- One half of the upright sleeve that guides a tape cartridge in a library's picker. Datum: x from the mouth, y down from the top, z from this half's outer flank.
- Other half: meets at z 14.5; screws 2.9 at (x, y) 123.5, 8; 124, 59.5; 20, 135.5; 48, 135.5. Its roof has a groove for a 1.1 x 1.5 tongue.
- Cartridge: slides along x, y 3.8 to 109.2, near flank at z 6.4.
- Carriage: runs below y 109, its pusher passing at z 18 to 25. A 65 N stall ends on the front wall.
- That wall, inner face x 2.5, also stops a hook's tab at y 116.5 to 124.2, up to z 20.2.
- Lead screw's bush: 4.5 diameter, y 119, z 10, in the front wall.
- Motor plate: x 146.5; screws at y 73 and 100, peg hole 3.1 at y 108, all z 5.5.
- Leaf spring 8 wide, hole 2.4, at x 30, y 56, z 3.5.
- Optical switch: screw at x 125, y 73, z 17; peg hole 2.1 at x 132.5, y 79.
- Clip: 11 x 0.4, from x 23.
- Dry room; 6,000 a year.

This half has to place a bush, a plate, a switch and a spring relative to one passage, so I mould them all into one polycarbonate piece with 2.5 mm walls. It draws along z with 0.5 degrees of draft. Only the bush's seat and the rear face need side cores.

Four ribs with crests at z 5.5 stand 0.9 mm off the cartridge's flank, with 9 mm lead-ins toward the mouth, so a cartridge that is pushed over rubs on narrow crests and not on the whole wall. The floor rail is 2 mm thick and stops at z 10.5, which leaves the pusher its way through. The front wall rises past the joint to z 20.2 only where it must stop the hook's tab.

The spring sits between two fences on a 2.2 mm stud, staked to a 3.8 mm head, so it needs no screw under the cartridge. The plate's two screws have holes 8 mm deep in blocks at the rear, and a 3 mm peg places it. The clip lies in a 0.4 mm recess, flush with the flank.

The model, in CadQuery:

```python
"""Plain half."""

from math import radians, tan
import cadquery as cq

WALL, RIB, DRAFT, INSIDE_R = 2.5, 1.5, 0.5, 0.7
BOSS_D = 6.4
PILOT_D = 2.4
CLEAR_D = 3.2
LEAD_IN = 0.3
DOWEL_D = 3
DOWEL_L = 2.2
SENSOR_PEG_D, SENSOR_PEG_L, SENSOR_POST_D = 2, 1.5, 3.4  # a peg beside its screw keeps each optical switch from turning
LENGTH, SEAM, EDGE_R = 117, 14.5, 0.8
SET_BACK, FLARE = 7, 1.2
LIP_PROFILE = [(SET_BACK, 5.3), (3, 5), (0, 7.5)]
LIP_GAP = (3, 0.9)
STEP_Y, HEIGHT = 66, 130  # stepped rear and screw channel
FLOOR_Y, FLOOR_T, FLOOR_SLOT = 109.3, 2, (10.5, 25.5)  # floor rails under the cartridge
PASSAGE = (5.5, 28)  # between the guide ribs
LOWER_RIBS = (12, 34, 78, 100)
RIB_LEAD = 9
CHANNEL_X, HOOK_WAY = WALL, (124.5, 23.3)  # front wall of the screw channel and the hook's way through it
STRIKER_Y, STRIKER_TOP = (116.5, HOOK_WAY[0] - 0.3), 20.2  # the part of that wall which stops the hook's tab
TONGUE_X, TONGUE_W, TONGUE_H = 9.9, 1.1, 1.5  # lap joint along the roof
LUG_D, LUG_TAB, LUG_SPIGOT = 7.6, 3, (5.4, 1)
REAR_LUG = (123.5, 8)
STEP_LUG = (124, 59.5)
CHANNEL_LUGS = [(20, 135.5), (48, 135.5)]
CLIP_X = 23
CLIP_W = 11
CLIP_T = 0.4
CLIP_LEG = 5.5
CLIP_BARB = 0.7
CLIP_ANGLE = 35
RECESS_END = 9.5
CLIP_LEAD_IN = (3, 1.7)  # the roof's edges are chamfered under the clip, and spread its legs as it is pushed on
LEAF_AT = (30, 56, 3.5)
LEAF_W = 8
LEAF_T = 0.3
LEAF_BASE = (-5, 7)
STUD_D, STUD_HEAD = 2.2, (3.8, 1)
PLATE_X = 146.5
PLATE_SCREWS = [(73, 5.5), (100, 5.5)]
PLATE_BOSS_L, PLATE_HOLE_L = 9.5, 8
PLAIN_DOWEL = (108, 5.5)
SCREW_AT = (119, 10)
BUSH = (3, 4.5, 3)
SEAT_PLAY = 0.05
PUSHER_X = 104
STROKE_SENSOR, STROKE_PEG = (125, 73, 17), (7.5, 6)
LUGS = [REAR_LUG, STEP_LUG, *CHANNEL_LUGS]


def block(x0, x1, y0, y1, start, end, angle=0):
    """A rectangle drawn out along z; it narrows from start to end by the draft angle."""
    return (
        cq.Workplane("XY", origin=((x0 + x1) / 2, (y0 + y1) / 2, start))
        .rect(abs(x1 - x0), abs(y1 - y0))
        .extrude(end - start, taper=angle)
    )


def post(d, centre, start, end, angle=0):
    """A disc drawn out along z; it narrows from start to end by the draft angle."""
    if not angle:
        return cq.Workplane("XY", origin=(*centre, start)).circle(d / 2).extrude(end - start)
    height = abs(end - start)
    way = cq.Vector(0, 0, 1 if end > start else -1)
    cone = cq.Solid.makeCone(d / 2, d / 2 - height * tan(radians(angle)), height, cq.Vector(*centre, start), way)
    return cq.Workplane(obj=cone)


def along_x(points, start, end):
    """A polygon in y, z drawn out along x."""
    return cq.Workplane("YZ", origin=(start, 0, 0)).polyline(points).close().extrude(end - start)


def bore_x(d, centre, start, end):
    return cq.Workplane("YZ", origin=(start, 0, 0)).center(*centre).circle(d / 2).extrude(end - start)


def flared_floor(x):
    return x, FLOOR_Y + FLARE * (1 - x / SET_BACK)


def sleeve_room():
    """The cartridge's passage with its flared mouth, the stepped rear and the screw channel."""
    mouth = (
        cq.Workplane("XY", origin=(0, 0, SEAM))
        .polyline([(-SET_BACK, WALL - 2 * FLARE), (3 * SET_BACK, WALL + 2 * FLARE),
                   flared_floor(3 * SET_BACK), flared_floor(-SET_BACK)])
        .close()
        .extrude(WALL - SEAM, taper=DRAFT)
    )
    return (
        block(CHANNEL_X, LENGTH - WALL, WALL, HEIGHT - WALL, SEAM, WALL, DRAFT)
        .union(block(LENGTH / 2, PLATE_X + 5, STEP_Y + WALL, HEIGHT - WALL, SEAM, WALL, DRAFT))
        .union(mouth)
        .faces("<Z").edges().fillet(INSIDE_R)
    )


def floor_rail():
    under = FLOOR_Y + FLOOR_T
    return (
        cq.Workplane("XY", origin=(0, 0, WALL))
        .polyline([flared_floor(CHANNEL_X - 1), flared_floor(SET_BACK), (LENGTH, FLOOR_Y), (LENGTH, under), (CHANNEL_X - 1, under)])
        .close()
        .extrude(FLOOR_SLOT[0] - WALL, taper=DRAFT)
    )


def lug_root(lug):
    """Where a lug's web meets the sleeve's wall."""
    return (lug[0], HEIGHT - 1) if lug[1] > HEIGHT else (LENGTH - 1, lug[1]) if lug == REAR_LUG else (lug[0], STEP_Y + 1)


def lug_web(lug, width):
    (x, y), (root_x, root_y) = lug, lug_root(lug)
    if x == root_x:
        return block(x - width / 2, x + width / 2, y, root_y, SEAM - LUG_TAB, SEAM)
    return block(root_x, x, y - width / 2, y + width / 2, SEAM - LUG_TAB, SEAM)


def rib(start, end, y, root, crest):
    """A guide rib along x, with a lead-in toward the mouth."""
    side = (
        cq.Workplane("XZ", origin=(0, y + RIB, 0))
        .polyline([(start, root), (start + RIB_LEAD, crest), (end + 1, crest), (end + 1, root)])
        .close()
        .extrude(2 * RIB)
    )
    return side.intersect(block(start - 1, end, y - RIB / 2, y + RIB / 2, root, crest, DRAFT))


def clip_recess(face):
    """The notch in a flank that the clip's barb drops into."""
    run = CLIP_BARB / tan(radians(CLIP_ANGLE))
    floor = face + CLIP_BARB + 0.1
    return [(CLIP_LEG, face - 1), (CLIP_LEG, face), (CLIP_LEG + run, floor), (RECESS_END, floor), (RECESS_END, face - 1)]


def clip_lead_in(face):
    along, deep = CLIP_LEAD_IN
    return [(-along, face - deep), (2 * along, face - deep), (-along, face + 2 * deep)]


staked = True  # as assembled; False gives the moulding, whose plain stud passes through the spring's hole

half = (
    block(0, LENGTH, 0, HEIGHT, SEAM, 0, DRAFT)
    .union(block(LENGTH / 2, PLATE_X + 1, STEP_Y, HEIGHT, SEAM, 0, DRAFT))
    .faces("<Z").edges().fillet(EDGE_R)
    .cut(sleeve_room())
    .union(block(TONGUE_X, LENGTH - WALL - 1.2, WALL - TONGUE_W, WALL, SEAM, SEAM + TONGUE_H))
    .union(block(0, CHANNEL_X, *STRIKER_Y, SEAM, STRIKER_TOP, DRAFT))
)

# The flank is set back at the mouth, and leaves two lips
set_back = (
    cq.Workplane("XZ", origin=(0, FLOOR_Y - 0.5, 0))
    .polyline([(-1, -1), (SET_BACK + 0.3, -1), *LIP_PROFILE, (-1, LIP_PROFILE[-1][1])])
    .close()
    .extrude(FLOOR_Y - 0.5 + FLARE + 1)
)
half = half.cut(set_back).cut(block(-1, LIP_GAP[0], -FLARE - 1, WALL + 1, SEAM - LIP_GAP[1], SEAM))

# Floor rail and guide ribs with lead-ins
half = half.union(floor_rail())
for y in LOWER_RIBS:
    half = half.union(rib(SET_BACK + 1, PUSHER_X, y, WALL, PASSAGE[0]))

# The clip lies flush in the flank
clip = (CLIP_X - 0.3, CLIP_X + CLIP_W + 0.3)
half = (
    half.cut(block(*clip, -1, RECESS_END, 0, CLIP_T))
    .cut(along_x(clip_recess(CLIP_T), *clip))
    .cut(along_x(clip_lead_in(CLIP_T), *clip))
)

# Tabs for the sleeve's screws, each with a locating spigot
for lug in LUGS:
    half = (
        half.union(post(LUG_D, lug, SEAM - LUG_TAB, SEAM))
        .union(lug_web(lug, LUG_D))
        .union(post(LUG_SPIGOT[0], lug, SEAM, SEAM + LUG_SPIGOT[1], 3))
        .cut(post(CLEAR_D, lug, SEAM - LUG_TAB, SEAM + LUG_SPIGOT[1]))
    )

# Seat of the bias spring between two fences, with its heat-staked stud, and the stroke sensor's posts
x, y, z = LEAF_AT
seat, (head_d, head_h) = (x + LEAF_BASE[0], x + 5), STUD_HEAD
leaf = (y - LEAF_W / 2 - 0.15, y + LEAF_W / 2 + 0.15)
half = (
    half.union(block(*seat, y - LEAF_W / 2 - 1.4, y + LEAF_W / 2 + 1.4, WALL, z + 0.8))
    .cut(block(*seat, *leaf, z, z + 1))
    .cut(block(seat[0] + RIB, seat[1] - RIB, *leaf, WALL, z).cut(post(STUD_D + 1, (x, y), WALL, z)))
    .union(post(STUD_D, (x, y), z, z + LEAF_T + head_h * (1 if staked else (head_d / STUD_D) ** 2)))
)
if staked:
    half = half.union(post(head_d, (x, y), z + LEAF_T, z + LEAF_T + head_h))

sensor, sensor_z = STROKE_SENSOR[:2], STROKE_SENSOR[2]
beside = (sensor[0] + STROKE_PEG[0], sensor[1] + STROKE_PEG[1])
sensor_peg = post(SENSOR_PEG_D, beside, sensor_z, sensor_z + SENSOR_PEG_L).faces(">Z").edges().chamfer(LEAD_IN)
half = (
    half.union(post(BOSS_D - 0.4, sensor, WALL, sensor_z, DRAFT))
    .cut(post(PILOT_D + 0.05, sensor, sensor_z, WALL + 1, DRAFT))
    .union(post(SENSOR_POST_D, beside, WALL, sensor_z, DRAFT))
    .union(sensor_peg)
)

# Seats of the lead screw's bush and the motor plate
half = half.cut(bore_x(BUSH[1] + SEAT_PLAY, SCREW_AT, -1, CHANNEL_X + 1))
for y, z in PLATE_SCREWS:
    half = (
        half.union(block(PLATE_X - PLATE_BOSS_L, PLATE_X + 0.5, y - 3, y + 3, WALL, z + 3, 2 * DRAFT))
        .cut(bore_x(PILOT_D, (y, z), PLATE_X - PLATE_HOLE_L, PLATE_X + 1))
    )

# A post at the sleeve's rear end, with the peg that enters the motor plate
(y, z), half_w = PLAIN_DOWEL, DOWEL_D / 2 + 1
dowel = bore_x(DOWEL_D, PLAIN_DOWEL, PLATE_X, PLATE_X + DOWEL_L).faces(">X").edges().chamfer(LEAD_IN)
half = (
    half.union(block(PLATE_X - WALL, PLATE_X + 0.5, y - half_w, y + half_w, WALL, z + half_w, 2 * DRAFT))
    .cut(block(PLATE_X, PLATE_X + 5, 0, HEIGHT + 5, -1, STRIKER_TOP))
    .union(dowel)
)

result = half
```
